A floor-cleaning robot carries its upper body on posts that stand on a 4 mm steel deck; this is the rear post, and one piece must serve left and right. Take heights from the deck, "outboard" from the plane where the handle's 25 mm round core touches the post, and fore-aft from the post's middle. Two M8 deck screws sit 22.5 mm outboard, 12 mm either side of the middle. Two shelves end in 40 mm wide folded tabs on the inboard side: M5 screws at 167 mm and M4 at 235 mm, each 9 mm either side. The core takes M6 screws 11.2 mm forward at 313.6 mm and 10.1 mm rearward at 345.1 mm. The body's M6 screw enters from above at 568 mm, 20.5 mm inboard. A person pushes with 120 N on a bar 635 mm up, shared by two posts. We need 4,000 a year.

The push puts 60 N × 635 mm = 38 N m into the foot. A folded channel of 4 mm S235 takes this without welding, and needs only a laser and a press brake.

The foot turns outboard over the deck screws. Its two screws then pull about 1.2 kN together, 18.5 mm from the bend. Over a 50 mm wide foot that gives about 170 MPa, against a yield of 235, even with no help from the other posts. The top tab turns inboard and has an 8.7 mm hole for an M6 clinch nut.

Between them the web widens to 68 mm, with flanges folded 24 mm deep, which leaves 60 mm inside for the 40 mm tabs. The flanges stop 35 mm short of each end, so that foot and tab can be folded.

The core's holes are repeated in mirror image, so one piece fits both sides. Powder coating protects it, with the nut's seat masked.

The part in CadQuery (millimetres):

```python
"""Rear upright."""

from math import cos, radians, sin
import cadquery as cq

RIM_LINE = ((-250, 655), (0, 745), (290, 805))
HANDLE_D = 25
HANDLE_X = 200
HANDLE_LEAN = 34
HANDLE_FOOT = (116, 497)
HANDLE_BOLTS = (14, 52)
DECK_Z = 195
AXLE_Y = 135
WHEEL_SCREW_X = 210
FOOT_SCREW_DY = 12
POST_X, POST_W, POST_T, CUP_X, CUP_DEPTH = HANDLE_X - HANDLE_D / 2, 50, 4, 167, 16
SHELF_Z = 450
TRAY_Z = 382
TAB_DROP = 20
TAB_DY = 9


def parabola(rows, at):
    """The values at `at` on the parabola through three rows."""
    a, b, c = (row[0] for row in rows)
    shares = ((at - b) * (at - c) / (a - b) / (a - c), (at - a) * (at - c) / (b - a) / (b - c), (at - a) * (at - b) / (c - a) / (c - b))
    return [sum(s * v for s, v in zip(shares, column)) for column in list(zip(*rows))[1:]]


def rim_z(y):
    return parabola(RIM_LINE, y)[0]


def handle_bolts():
    lean = radians(HANDLE_LEAN)
    return [(HANDLE_FOOT[0] + v * sin(lean), HANDLE_FOOT[1] + v * cos(lean)) for v in HANDLE_BOLTS]


def holes(plane, spots, diameter, reach=6, origin=(0, 0, 0)):
    """Round holes through what lies within reach of the plane."""
    return cq.Workplane(plane, origin=origin).pushPoints(spots).circle(diameter / 2).extrude(reach, both=True)


CLINCH = {4: (5.4, 7.9, 2), 5: (6.4, 8.7, 2), 6: (8.7, 11, 4), 8: (10.5, 12.7, 5.5)}  # self-clinching nuts by thread: shank, body, height


def tab_screws(z):
    """Along y and z from an upright's middle and foot: the two screws of a shelf whose top is at z."""
    return [(dy, z - TAB_DROP - DECK_Z) for dy in (-TAB_DY, TAB_DY)]


high = round(rim_z(AXLE_Y)) - CUP_DEPTH - DECK_Z
bend = 2 * POST_T  # outside radius of the folds
top_x = CUP_X - POST_X - 11

# web with the foot folded outward and the top folded inward
strip = (
    cq.Workplane("XZ")
    .moveTo(33, 0)
    .lineTo(bend - POST_T, 0)
    .tangentArcPoint((-POST_T, bend), relative=False)
    .lineTo(-POST_T, high - bend)
    .tangentArcPoint((-bend, high - POST_T), relative=False)
    .lineTo(top_x, high - POST_T)
    .lineTo(top_x, high)
    .lineTo(-bend, high)
    .tangentArcPoint((0, high - bend), relative=False)
    .lineTo(0, bend)
    .tangentArcPoint((POST_T, POST_T), relative=False)
    .lineTo(33, POST_T)
    .close()
    .extrude(POST_W / 2, both=True)
)

# side flanges
flange_x, flange_w, flange_h = 24, POST_W + 18, high - 70
inside = (
    cq.Workplane("XY")
    .box(flange_x - POST_T, flange_w - 2 * POST_T, flange_h)
    .edges("|Z and >X")
    .fillet(POST_T)
    .translate((-(flange_x + POST_T) / 2, 0, high / 2))
)
channel = (
    cq.Workplane("XY")
    .box(flange_x, flange_w, flange_h)
    .edges("|Z and >X")
    .fillet(bend)
    .translate((-flange_x / 2, 0, high / 2))
    .cut(inside)
)

result = (
    strip.union(channel)
    .cut(holes("XY", [(WHEEL_SCREW_X - POST_X, dy) for dy in (-FOOT_SCREW_DY, FOOT_SCREW_DY)], 9))
    .cut(holes("XY", [(CUP_X - POST_X, 0)], CLINCH[6][0], origin=(0, 0, high)))
    .cut(holes("YZ", tab_screws(SHELF_Z), 4.5))
    .cut(holes("YZ", tab_screws(TRAY_Z), 5.5))
    .cut(holes("YZ", [(s * (y - AXLE_Y), z - DECK_Z) for y, z in handle_bolts() for s in (1, -1)], 6.6))
)
```
